This gear takes the drive round a right angle, from a small motor to the first spur stage of a toy gearbox.

- Datum: its own axis, and the level of the motor's axis, which crosses it at 90°.
- Runs loose on a fixed 2 mm steel pin, greased, at about 3,100 rpm.
- Driven by a 9-tooth pinion: module 0.5, 20°, profile shift 0.5, tip 5.8 mm, lying 5.7 to 10.7 mm from the pin's axis. Ratio 28:9.
- Drives a 36-tooth wheel, tip 19.2 mm, shift −0.05, at 11.5 mm centres with a ratio of 4. With its own float and its shaft's, that wheel lies between −1.45 and +0.95.
- Rests on a boss 4.4 mm across at −4.6. The next gear on the pin starts at +3.3.
- A 6.8 mm collar on the axis 11.5 mm away limits the radius to 8.1 mm.
- Torque: 6 mN m at stall.
- 1,000,000 a year.

Two sets of teeth on one loose gear, in quantity, point to a single acetal moulding, which also runs well on greased steel.

The 28 face teeth lie between radii 6.9 and 7.8 mm, inside the neighbouring collar's limit. They stop at −1.95, below the 36-tooth wheel. Their flanks follow the rolling pinion at each radius, so they lean more toward the rim. The load is small: 6 N mm / 7.35 mm = 0.8 N.

The ratio of 4 sets nine teeth on the spur pinion. A profile shift of 0.55 avoids undercut and brings the pair to 11.5 mm centres.

Tilt would spoil the face mesh, so a hub carries the bore up to +3.25, just under the next gear. Over 7.85 mm, the bore's 0.08 mm of play lets the rim tip by only 0.08 mm.

Three gates sit in wells in the back, at radius 4.2 mm, clear of the boss.

The model, in FreeCAD:

```python
"""Crown gear. Its hub runs on up to the second gear, so that the long bore keeps the crown square to the pin."""

import FreeCAD as App
import Part
from FreeCAD import Vector
from math import acos, cos, pi, radians, sin, tan

DRAFT, POCKET_DRAFT = 0.6, 10
RUN_PLAY = 0.08  # gears on steel
CROWN_END_PLAY = 0.05
LEAD_IN = 0.3
MODULE, PRESSURE_ANGLE = 0.5, 20
BACKLASH, ROOT_ROUND = 0.1, 0.15
MOTOR_PINION = (9, 0.5, 5.8, 3.4)
CROWN_TEETH = 28
CROWN_PINION = (9, 0.55, 5.9, 3.5)
CROWN_INNER_R, CROWN_OUTER_R = 6.9, 7.8
CROWN_BACKLASH = 0.22  # it stays open when the crown gear is lifted through all its end play
CROWN_BACK_Z, CROWN_WEB_Z, CROWN_ROOT_Z, CROWN_TIP_Z, CROWN_PINION_Z = -4.6, -3.3, -3.15, -1.95, 1
SECOND_WHEEL_Z = 3.3
CROWN_HUB_D = 3.4
GATES, GATE_D, GATE_PIP, WELL_D, WELL_DEPTH = 3, 0.6, 0.25, 1.4, 0.4
WEB_GATE_R = 4.2
PIN_D = 2

ORIGIN, Z_AXIS = Vector(0, 0, 0), Vector(0, 0, 1)


def slope(angle):
    return tan(radians(angle))


def polar(r, angle):
    return Vector(r * cos(angle), r * sin(angle), 0)


def turned_profile(points):
    """Revolve a closed profile of (radius, z) points about the Z axis."""
    outline = [Vector(r, 0, z) for r, z in points]
    return Part.Face(Part.makePolygon(outline + outline[:1])).revolve(ORIGIN, Z_AXIS, 360)


def taper_pin(d, start, end, draft=DRAFT, flare=0):
    """A round boss or core pin on the Z axis: d across at start, thinner toward end. A flare at start blends a boss or leads into a hole."""
    way = 1 if end > start else -1
    root = [(d / 2 + flare, start), (d / 2, start + way * flare)] if flare else [(d / 2, start)]
    return turned_profile([(0, start), *root, (d / 2 - (abs(end - start) - flare) * slope(draft), end), (0, end)])


def involute(angle):
    return tan(angle) - angle


def half_tooth(gear, r):
    """Half the angle that a tooth takes up at radius r; each gear of a pair gives half the backlash."""
    teeth, shift, *_ = gear
    base_r = MODULE * teeth / 2 * cos(radians(PRESSURE_ANGLE))
    thickness = MODULE * (pi / 2 + 2 * shift * slope(PRESSURE_ANGLE)) - BACKLASH / 2
    return thickness / (MODULE * teeth) + involute(radians(PRESSURE_ANGLE)) - involute(acos(min(base_r / r, 1)))


def spline(points):
    curve = Part.BSplineCurve()
    curve.interpolate(points)
    return curve.toShape()


def gear_outline(gear):
    """Involute spur gear with round roots and a tooth on +X."""
    teeth, _, tip_d, root_d = gear
    root_r = root_d / 2
    foot_r = root_r + ROOT_ROUND
    flank_r = MODULE * teeth / 2 * cos(radians(PRESSURE_ANGLE))
    radii = [flank_r + (tip_d / 2 - flank_r) * (k / 4) ** 1.5 for k in range(5)]
    rising, falling = ([polar(r, side * half_tooth(gear, r)) for r in radii] for side in (-1, 1))
    falling.reverse()
    foot, pitch = half_tooth(gear, foot_r), 2 * pi / teeth
    tooth = [
        Part.LineSegment(polar(foot_r, -foot), rising[0]).toShape(),
        spline(rising),
        Part.Arc(rising[-1], Vector(tip_d / 2, 0, 0), falling[0]).toShape(),
        spline(falling),
        Part.LineSegment(falling[-1], polar(foot_r, foot)).toShape(),
        Part.Arc(polar(foot_r, foot), polar(root_r, pitch / 2), polar(foot_r, pitch - foot)).toShape(),
    ]
    return Part.Face(Part.Wire([edge.rotated(ORIGIN, Z_AXIS, 360 * k / teeth) for k in range(teeth) for edge in tooth]))


def crown_gap():
    """One tooth space of the face gear: at each radius, the rack that rolls with the motor pinion there."""
    base_r = MODULE * MOTOR_PINION[0] / 2 * cos(radians(PRESSURE_ANGLE))
    sections = []
    for r in (CROWN_INNER_R - 0.15, (CROWN_INNER_R + CROWN_OUTER_R) / 2, CROWN_OUTER_R + 0.05):
        rolling_r = r * MOTOR_PINION[0] / CROWN_TEETH
        lean = tan(acos(base_r / rolling_r))
        levels = (CROWN_ROOT_Z, CROWN_TIP_Z + 0.05)
        low, high = ((rolling_r * half_tooth(MOTOR_PINION, rolling_r) + (z + rolling_r) * lean + CROWN_BACKLASH / 2, z) for z in levels)
        points = [Vector(r, y, z) for y, z in (low, high, (-high[0], high[1]), (-low[0], low[1]), low)]
        sections.append(Part.makePolygon(points))
    return Part.makeLoft(sections, True, False)


def running_bore(d, foot, top):
    """A bore with a lead-in at the end that goes on first."""
    return taper_pin(d + RUN_PLAY, foot, top, 0, LEAD_IN)


def gate_places(r):
    return [polar(r, pi / 2 + 2 * pi * k / GATES) for k in range(GATES)]


def gate_wells(r, face_z, way):
    """The wells in a face that looks up (way = 1) or down (-1), each with the pip that its gate leaves."""
    floor_z = face_z - way * WELL_DEPTH
    well = taper_pin(WELL_D, face_z, floor_z, POCKET_DRAFT)
    well = well.cut(taper_pin(GATE_D, floor_z, floor_z + way * GATE_PIP, 0))
    return [well.translated(place) for place in gate_places(r)]


top_z = SECOND_WHEEL_Z - CROWN_END_PLAY
gear = turned_profile([
    (0, CROWN_BACK_Z), (CROWN_OUTER_R, CROWN_BACK_Z),
    # The teeth lead the motor pinion in
    (CROWN_OUTER_R, CROWN_TIP_Z - LEAD_IN), (CROWN_OUTER_R - LEAD_IN, CROWN_TIP_Z),
    (CROWN_INNER_R, CROWN_TIP_Z), (CROWN_INNER_R, CROWN_WEB_Z),
    (CROWN_HUB_D / 2, CROWN_WEB_Z), (CROWN_HUB_D / 2, top_z), (0, top_z),
])
gap = crown_gap()
gear = gear.cut([gap.rotated(ORIGIN, Z_AXIS, 360 * k / CROWN_TEETH) for k in range(CROWN_TEETH)])
pinion = gear_outline(CROWN_PINION).extrude(Vector(0, 0, CROWN_PINION_Z - CROWN_WEB_Z))
gear = gear.fuse(pinion.translated(Vector(0, 0, CROWN_WEB_Z))).removeSplitter()
gear = gear.cut(running_bore(PIN_D, CROWN_BACK_Z, top_z))
gear = gear.cut(gate_wells(WEB_GATE_R, CROWN_BACK_Z, -1))

result = gear
Part.show(result)
```
